Design the rear wall of a double guide for two hand-pulled outrigger beams on a small crane. Datum: centreline and floor.

- Three rails, 580 long and 12 thick, end on this wall, their undersides at 95, 180 and 265. It is welded to them.
- Beams are 70 high with 1.5 play above and below. Seen from the crane's front, the left one's middle is at 143.5, the right one's at 228.5. Each slides out 450.
- Each beam's tail has a 19 mm roller at mid-height, starting 265 beyond the centreline on the far side. This wall guides and stops it.
- Each beam also rolls on a 19 mm roller with an M8 stud, 304 out and 44.5 below its middle.
- Index plunger, M20 × 1.5 with 15 of thread: 262 out, at mid-height.
- Switch, M12 × 1: 148 out, 24 above mid-height.

Fully out, a jack's 13 kN puts 64 kN on the rail at the guide's mouth; this wall takes half. Wet sites. 20 a year.

One plate can be wall, roller track and end stop at once, so I laser-cut it from 15 mm S355, bevel its two weld slots, weld it to the rails and tap it last. Fifteen millimetres takes the plunger's whole thread. The 32 kN at the mouth, spread over the last 50 mm of plate less the plunger's 20 mm hole, is 71 MPa.

The middle rail can't be properly welded to a plain wall: once the wall closes the guide, both sides of that joint lie inside, out of a torch's reach but for the mouths. So the plate has two slots over that rail's end, at 186 up and from 160 to 280 out on each side, 8 mm high at the rail and flared to 20 mm at the outside, to be filled flush with weld from behind. Of each, 40 mm lies in those last 50 mm, which is 320 mm² on the rail, and 32 kN is 100 MPa there, about half of S355's yield in shear. The left slot passes 9 mm from a switch's fine thread, which the heat could warp, so the threads are cut after welding.

Each tail roller runs in a slot 469 mm long: the 450 stroke plus one roller diameter, so the slot's ends stop the beam. A pulled-out beam droops and its tail rises, so the roller runs under the slot's upper edge. The slot is 22 mm high, 3 more than the roller. When the jack lifts the beam through its play, the tail drops and the roller comes free. The rails then carry the thrust, and the small rollers carry only the beam's weight.

The other two rollers sit outside the guide, so the plate grows an ear at each end, with 12 mm from the stud's centre to the edge.

The part in FreeCAD (millimetres):

```python
"""Outrigger face. Closes both outriggers' guides. A roller on each beam's tail runs under the upper edge of its slot, whose ends stop it; the ears carry the other two.
The rollers bear only the beam's weight: a jack's thrust lifts the beam off them and onto the rails."""

import FreeCAD as App
import Part
from FreeCAD import Vector

FLOOR_Z = 95
RIG_H = 70
RIG_PLAY = 1.5
RIG_HALF = 290
RIG_STROKE = 450
RAIL_T = 12
RIG_PITCH = RIG_H + 2 * RIG_PLAY + RAIL_T
RIG_Z = {s: FLOOR_Z + (RAIL_T + RIG_PITCH) / 2 + k * RIG_PITCH for k, s in enumerate((-1, 1))}
RIG_TOP = FLOOR_Z + 2 * RIG_PITCH + RAIL_T
RIG_LOCK_X, RIG_STOP_X, RIG_SENSOR = RIG_HALF - 28, 25 - RIG_HALF, (RIG_STROKE - RIG_HALF - 12, 24)  # outward from the middle
TRACK_ROLLER = 19
RIG_ROLLER_X = RIG_HALF + 14
YAW_LUG_T = 15
PLUNGER_THREAD = 20
WELD_SLOT = (160, 280, 8, 20)  # both ends, outward from the middle; height at the rail and at the outside
Y = Vector(0, 1, 0)


def holes(points, d):
    """Cutters through the plate at (x, z) places."""
    return [Part.makeCylinder(d / 2, YAW_LUG_T, Vector(x, -YAW_LUG_T, z), Y) for x, z in points]


def oblong(x0, x1, z0, z1, r):
    """A cutter through the plate with rounded corners."""
    box = Part.makeBox(x1 - x0, YAW_LUG_T, z1 - z0, Vector(x0, -YAW_LUG_T, z0))
    corners = [e for e in box.Edges if abs(e.CenterOfMass.y + YAW_LUG_T / 2) < 1e-6]
    return box.makeFillet(r, corners)


def plate(points, along):
    return Part.Face(Part.makePolygon(points + points[:1])).extrude(along)


def mouth_roller(s):
    """x and z of the track roller under a beam, just outside its guide."""
    return s * RIG_ROLLER_X, RIG_Z[s] - (RIG_H + TRACK_ROLLER) / 2


rim, r = 12, TRACK_ROLLER / 2
ear = RIG_ROLLER_X + rim
near, far = mouth_roller(-1)[1], mouth_roller(1)[1]
outline = [(-ear, near - rim), (-RIG_HALF, near - rim), (rim - RIG_HALF, FLOOR_Z), (RIG_HALF, FLOOR_Z), (RIG_HALF, far - rim), (ear, far - rim), (ear, far + rim),
           (RIG_HALF, far + rim), (RIG_HALF, RIG_TOP), (-RIG_HALF, RIG_TOP), (-RIG_HALF, near + rim), (-ear, near + rim)]
face = plate([Vector(x, 0, z) for x, z in outline], Y * -YAW_LUG_T)

cuts = []
for s, z in RIG_Z.items():
    x0, x1 = sorted((s * (RIG_STOP_X - r), s * (RIG_STOP_X + RIG_STROKE + r)))
    cuts.append(oblong(x0, x1, z - r - 2 * RIG_PLAY, z + r, 4))
cuts += holes([mouth_roller(s) for s in RIG_Z], 8)
cuts += holes([(s * RIG_LOCK_X, z) for s, z in RIG_Z.items()], PLUNGER_THREAD)
cuts += holes([(s * RIG_SENSOR[0], z + RIG_SENSOR[1]) for s, z in RIG_Z.items()], 12)
# Through these slots the wall is welded to the middle rail, whose sides a torch can't reach.
start, end, root, flare = WELD_SLOT
rail = FLOOR_Z + RIG_PITCH + RAIL_T / 2
for x in (-end, start):
    cuts.append(plate([Vector(x, -YAW_LUG_T, rail - root / 2), Vector(x, 0, rail - flare / 2),
                       Vector(x, 0, rail + flare / 2), Vector(x, -YAW_LUG_T, rail + root / 2)], Vector(end - start, 0, 0)))

result = face.cut(cuts)
Part.show(result)
```
